- Keeps an upright survey meter down in its holder on a robot, and comes off when the meter goes for calibration.
- Datum: axis of the plug on the meter's top, at the level of that top, mm.
- The meter's top is flat from x -19 to 17, and from y 4 toward -y. Its rounded edge ends at y 7.5.
- The plug is 13 across at its foot and 14 from 4 mm up. It stays plugged in.
- A support beside the meter ends at the same level. It fills x -12 to 19, y 17.5 to 40.5, and has M3 threads at (-6, 27.5) and (9, 27.5). Over x -16 to 14 it comes forward to y 10.
- A taller block begins at y 40.5.
- Foam under the meter pushes it up lightly. Worst load: 17 N up, ten times the meter's weight.
- Ten a year.

The plug stands where a straight bar would go, so the cap is an L. Its base, 31 x 19 mm, lies on the support. A tongue 12 mm wide passes the plug 0.5 mm from its foot and reaches 17 mm over the meter.

It is a flat PETG print, 4 mm thick. That keeps it below the plug's wider ring. The load lifts the cap off the support, so only the screws hold it. Taken as solid, with all 17 N at the tip, 25 mm from the base, the tongue sees 17 x 25 / 32 = 13 MPa. At the screws the lever is 37 mm: if the half of the base round the nearer screw took it all, with 8.8 mm of width left beside the head, it would see 17 x 37 / 23 = 27 MPa. PETG yields at about 45 MPa and carries both, and lying flat puts the bending along the layers.

Two countersunk M3 screws hold it, flush on top so that nothing snags a lead or a wiping cloth. About 2.3 mm of plastic remains under their heads. Corners are rounded by 1.4 mm and the top edge is chamfered, for gloved hands.

The part in CadQuery (millimetres):

```python
"""Beta cap. The plug's axis is at x = -91, y = -13.5; z = 0 is the cap's underside, level with the meter's top."""

import cadquery as cq

CLEAR = {2: 2.4, 2.5: 2.9, 3: 3.4, 4: 4.5, 6: 6.6}  # ISO 273 medium
SCREW_HEADS = {  # standard, then diameter and height of the head
    "Cap": ("ISO4762", {2: (3.8, 2), 2.5: (4.5, 2.5), 3: (5.5, 3)}),
    "Button": ("ISO7380", {2.5: (4.7, 1.4), 3: (5.7, 1.65), 4: (7.6, 2.2)}),
    "Pan": ("ISO7045", {2: (4, 1.6), 2.5: (5, 2.1), 3: (5.6, 2.4)}),
    "Countersunk": ("ISO10642", {2.5: (5.6, 1.55), 3: (6.72, 1.86)}),
    "Set": ("ISO4026", {4: (4, 0)}),
}
CAP_T = 4
BETA_CAP = [(-103, 21), (-103, 2), (-84, 2), (-84, -23), (-72, -23), (-72, 21)]
BETA_CAP_SCREWS = [(-97, 14), (-82, 14)]

cap = (
    cq.Workplane("XY")
    .polyline(BETA_CAP)
    .close()
    .extrude(CAP_T)
    .edges("|Z")
    .fillet(1.4)
    .faces(">Z")
    .edges()
    .chamfer(0.6)
    .faces(">Z")
    .workplane(origin=(0, 0, 0))
    .pushPoints(BETA_CAP_SCREWS)
    .cskHole(CLEAR[3], SCREW_HEADS["Countersunk"][1][3][0], 90)  # ISO 10642 M3
)

result = cap
```
